- Fixed abutment for the screw that tensions a tracked robot's belt.
- Datum: the inner face of the track's 10 mm side plate, at the idler axle's middle setting.
- The axle's slide moves 15 mm each way along the plate. Its push face is 32 mm ahead of the axle, 32 mm wide, and reaches from the plate to 24 mm off it.
- An M10 x 80 hexagon screw with a locknut pushes that face rearward.
- The plate has two 6.6 mm holes, 67 mm ahead of the datum and 15 mm above and below the axle's line.
- Push: up to 2.4 kN, when the belt pulls hardest.
- Mud and water.
- Two to a vehicle, 20 a year.

The screw should push the slide near the middle of its face, 14 mm off the plate, and the anchor must hold it there without tipping. A plain milled block does it: 20 mm along the push, 44 mm across and 26 mm high, in 6061.

The M10 thread runs through the full 20 mm, twice the screw's diameter, which suits aluminium. The locknut bears on the block's front face.

At 14 mm off the plate, 2.4 kN tips the block by 34 N m. It heels on its edge, 10 mm from the screws' line, so the two M6 share 3.4 kN, well within a stainless M6. Their threads go 12 mm into the block, and 7 mm of metal is left between them and the M10 thread.

With the slide fully forward its push face stands 47 mm ahead of the datum. The block starts at 57 mm, so 10 mm remain. The two outer edges are rounded at 6 mm.

The model, in CadQuery:

```python
"""Tension anchor. The origin lies on the side plate's inner face, midway between the two M6 screws and 67 mm ahead of the brief's datum; x runs forward, z toward the plate."""

import cadquery as cq

PITCH = {3: 0.5, 4: 0.7, 5: 0.8, 6: 1, 8: 1.25, 10: 1.5, 12: 1.75}
CORE = {3: 2.5, 4: 3.3, 5: 4.2, 6: 5, 8: 6.8, 10: 8.5}
ANCHOR = (20, 44, 26)
ANCHOR_SCREWS = [(0, -15), (0, 15)]
JACK_H = 14


def tapped(points, m, depth):
    """Blind threads, drilled three pitches deeper."""
    places = cq.Workplane("XY").pushPoints(points)
    thread = places.circle(m / 2).extrude(-depth)
    core = places.circle(CORE[m] / 2).extrude(-depth - 3 * PITCH[m])
    return thread.union(core)


jack_hole = (
    cq.Workplane("YZ", origin=(0, 0, -JACK_H))
    .circle(10 / 2)
    .extrude(ANCHOR[0], both=True)
)

result = (
    cq.Workplane("XY", origin=(0, 0, -ANCHOR[2]))
    .box(*ANCHOR, centered=(True, True, False))
    .edges("|X").edges("<Z")
    .fillet(6)
    .cut(jack_hole)
    .cut(tapped(ANCHOR_SCREWS, 6, 12))
)
```
